The ends of a wall printer's 15 mm toothed travel belt lie in grooved aluminium beds, and a cap must press each end down so that its teeth cannot climb out. Across the belt, the fixed bed is 36 mm wide and the sliding one 56 mm, each with a channel of 15.4 mm in its middle and M5 screws 12.5 mm either side of the centre line; its seven grooves take up 33 mm along the belt, whose back stands 0.3 mm above the metal beside it. The belt pulls with up to 450 N, the drive's peak. One of the two beds slides 6 mm each way under its cap during tensioning; 400 caps a year.

A flat plate does this job. Tightening the screws squeezes the belt by its 0.3 mm until the cap meets metal on both sides, so the grip does not depend on how hard someone pulls the spanner.

The cap is 40 x 36 mm. It covers every groove in mid-travel, and six of the seven when the bed has slid its full 6 mm. Two 5.5 mm holes, 25 mm apart, clear the channel by 2 mm each.

I use 4 mm S235 steel. If the teeth pushed up with the whole 450 N, the bending moment between the screws would be about 2.0 N m, or 18 MPa, so the plate stays flat over the belt. It is laser-cut, with 2 mm corners, then tumbled and zinc-plated. Its underside is plain, which lets the sliding bed move beneath it while the screws are slack.

The model, in FreeCAD:

```python
"""Belt cap."""

import FreeCAD as App
import Part
from FreeCAD import Vector

CLEARANCE = {3: 3.4, 4: 4.5, 5: 5.5, 6: 6.6, 8: 9}  # ISO 273 medium


def grid(xs, ys):
    return [(x, y) for x in xs for y in ys]


def pair(spacing, middle=0):
    return middle - spacing / 2, middle + spacing / 2


TAB = 4
CORNER = 4
GRIP, GRIP_HOLES = (40, 36), grid([0], pair(25))

length, width = GRIP
cap = Part.makeBox(length, width, TAB, Vector(-length / 2, -width / 2, 0))
upright = [e for e in cap.Edges if e.BoundBox.ZLength > TAB / 2]
cap = cap.makeFillet(CORNER / 2, upright)

for x, y in GRIP_HOLES:
    cap = cap.cut(Part.makeCylinder(CLEARANCE[5] / 2, TAB, Vector(x, y, 0)))

result = cap
Part.show(result)
```
